What throws the granules from a drone's spreader? That is the piece wanted, one per aircraft, 60 a year.

It hangs on a motor, whose lower end face is z = 0, up positive. The motor's rotating bell is 46.4 mm across and rises from there. It has four M3 threads, 6 deep, on a 12 mm circle, and a 4 mm shaft stub that points 5 mm down.

Granules up to 6 mm fall from z = 35 through two opposite outlets, each from 25 to 55 mm radius, at 15 kg a minute in all. They should leave level, all round.

Keep clear of the gate's screws above, down to z = 26, and of a fixed guard ring of 136 mm inner radius, from z = −1 to 5.

Speed is 800 rpm, at most 1,200. The motor gives 0.45 N m, and a stirrer takes part of it. Fertiliser and damp.

Six straight vanes on a flat plate throw the granules. The vanes run from 30 to 118 mm radius. Their outer end sets the torque: 0.25 kg/s x 84 rad/s x (0.118 m)² = 0.29 N m at 800 rpm, which leaves 0.16 for the stirrer and friction. At 1,200 rpm the same flow takes 0.44 N m and leaves only 0.01, so there the gate must hold it to 10 kg a minute, which takes 0.29 again. Longer vanes would throw farther but eat that reserve.

The plate is 3 mm thick and 130 mm in radius, 6 mm inside the guard ring. Its hub is a cup, 10 mm deep, in which the bell sits with 0.4 mm all round. This lifts the plate toward the outlets, so granules drop 25 mm instead of 35. The vanes are 10 mm high and end 6 mm below the gate's screws. That is no more than the largest granule, which could jam there, so the vanes must come down to 8 mm: still higher than a granule, and 8 mm below the screws.

Four M3 screws from below hold the cup's floor, with a 4.2 mm hole for the shaft stub. PA12 doesn't corrode in fertiliser, and sintering makes plate, cup and vanes in one piece without a mould.

The part in CadQuery (millimetres):

```python
"""Disc. The plate's upper face, from which the vanes rise, lies on z = 0 here; that is z = 10 in the brief."""

import cadquery as cq

CLEAR = {2: 2.4, 3: 3.4, 4: 4.5}  # clearance hole of each thread
DISC_R, DISC_T, VANES, VANE_FROM, VANE_TO, VANE_H = 130, 3, 6, 30, 118, 10
DISC_MOTOR_D = 46.4
DISC_SEAT_CIRCLE = 12
DISC_CUP_D, DISC_CUP = DISC_MOTOR_D + 0.8, 10  # the disc's hub, in which the motor's bell sits: bore and depth

plate = cq.Workplane("XY").circle(DISC_R).extrude(-DISC_T)
hub = cq.Workplane("XY").circle(DISC_CUP_D / 2 + DISC_T).extrude(-(DISC_CUP + DISC_T))
bore = cq.Workplane("XY").circle(DISC_CUP_D / 2).extrude(-DISC_CUP)
vanes = (
    cq.Workplane("XY")
    .polarArray((VANE_FROM + VANE_TO) / 2, 0, 360, VANES)
    .rect(VANE_TO - VANE_FROM, 2.5)
    .extrude(VANE_H)
)

cup_floor = cq.Workplane("XY", origin=(0, 0, -DISC_CUP))
shaft_hole = cup_floor.circle(4.2 / 2).extrude(-DISC_T)
screw_holes = (
    cq.Workplane("XY", origin=(0, 0, -DISC_CUP))
    .polarArray(DISC_SEAT_CIRCLE / 2, 0, 360, 4)
    .circle(CLEAR[3] / 2)
    .extrude(-DISC_T)
)

disc = plate.union(hub).cut(bore).union(vanes).cut(shaft_hole).cut(screw_holes)

result = disc
```
